Four battery blocks stand in a row in a steel tray, and two of these hold them down, 100 mm to either side of the row's centre line.

Each block is 240 mm along the row, 522 across and 218 high, and weighs 60 kg. With 6 mm of foam between them and at both ends, the row is 990 mm long. A foam strip, 8 mm thick, goes between your part and the blocks' tops and should be squeezed by about 2.5 mm. The tray has M6 studs 520 mm from the row's middle, at both ends. The poles are well outside your part's line. Anything over 245 mm above the tray's floor would catch on the frame when the tray is drawn out.

The cart shakes over 4 mm steps. Hard braking pushes the row lengthwise with about 770 N, of which friction on the tray holds some 700. We need 240 a year.

The part bridges the row and ends in flat feet, a hat shape that folds from one strip with four bends. I make it of 3 mm S235, 50 mm wide, laser cut and powder coated, with a flat bar welded along its top.

The legs are 990 mm apart inside, so they also close the ends of the row against the foam. The little that friction leaves of the braking push, about 70 N for both straps, goes into them.

The height sets the grip. Inside it measures 223.5 mm above the tray: 218 for the block and 8 for the foam, less 2.5 of squeeze. Tightening the nuts until the feet lie flat therefore gives the right pressure at the legs without a torque figure. Between them it takes a stiff top. Over 990 mm, a flat strip 3 mm thick bows up by the whole 2.5 mm under some 35 N spread along it, its own weight included, and even a soft foam that presses with 3 kPa pushes back with about 150 N. Alone, the strip would grip the outer ends of the row and hardly hold the two middle blocks. So a flat steel bar, 40 x 15 mm and 980 mm long, lies along its top. It is welded on after folding and before coating, only at the bar's two ends, with 20 mm of weld on either side. Welds along the whole length would shrink and bow it up by some 10 mm, and they are not needed, since the foam presses the strip against the bar. With such a foam the bar bows by only about 0.5 mm, the weight of strip and bar included, which leaves 2 mm of squeeze in the middle. The strip's top is at 226.5 mm and the bar's, with its bow, at 242 mm, which still clears the frame by 3 mm.

The feet reach out 36 mm beyond the legs. Their 8 mm holes leave 1 mm all round the M6 studs, for the tolerance of a long folded part.

CAD program (build123d, mm):

```python
"""Battery strap."""

from build123d import *

BATTERY = (240, 522, 218)
CUSHION_T = 8
CUSHION_SQUEEZE = 2.5
BATTERY_GAP = 6
TRAY_T = 3
STRAP_W = 50
STRAP_SPAN = 4 * BATTERY[0] + 5 * BATTERY_GAP
STRAP_FOOT = 36
STUD_X = 520
STRAP_H = BATTERY[2] + CUSHION_T - CUSHION_SQUEEZE
STIFFENER = (980, 40, 15)  # flat bar that keeps the top from bowing up


def bars(points, d, low, high):
    """Upright round bars, to add as pins or take away as holes."""
    return [Solid.make_cylinder(d / 2, high - low, Plane((x, y, low))) for x, y in points]


def folded(path, thickness, radius):
    """The section of a folded sheet from the corners of its middle line."""
    points = [Vector(p) for p in path]
    ways = [(b - a).normalized() for a, b in zip(points, points[1:])]
    normals = [Vector(-w.Y, w.X) for w in ways]
    shifts = [(a + b) * (thickness / 2 / (1 + a.dot(b))) for a, b in zip([normals[0], *normals], [*normals, normals[-1]])]
    with BuildSketch() as section:
        with BuildLine():
            Polyline(*[p + s for p, s in zip(points, shifts)], *[p - s for p, s in zip(points, shifts)][::-1], close=True)
        make_face()
        for point, shift, a, b in zip(points[1:], shifts[1:], ways, ways[1:]):
            inward = shift if a.cross(b).Z > 0 else -shift
            fillet(section.vertices().sort_by_distance(point + inward)[0], radius)
            fillet(section.vertices().sort_by_distance(point - inward)[0], radius + thickness)
    return section.sketch


STRAP_PATH = [(s * x, z) for s in (-1, 1) for x, z in [(STRAP_SPAN / 2 + TRAY_T + STRAP_FOOT, TRAY_T / 2), ((STRAP_SPAN + TRAY_T) / 2, TRAY_T / 2), ((STRAP_SPAN + TRAY_T) / 2, STRAP_H + TRAY_T / 2)][::-s]]

with BuildPart() as strap:
    with BuildSketch(Plane.XZ):
        add(folded(STRAP_PATH, TRAY_T, TRAY_T))
    extrude(amount=STRAP_W / 2, both=True)
    with Locations((0, 0, STRAP_H + TRAY_T)):  # drawn as one with the strip, but welded only at its two ends
        Box(*STIFFENER, align=(Align.CENTER, Align.CENTER, Align.MIN))
    add(bars([(-STUD_X, 0), (STUD_X, 0)], 8, 0, TRAY_T), mode=Mode.SUBTRACT)

result = strap.part
```
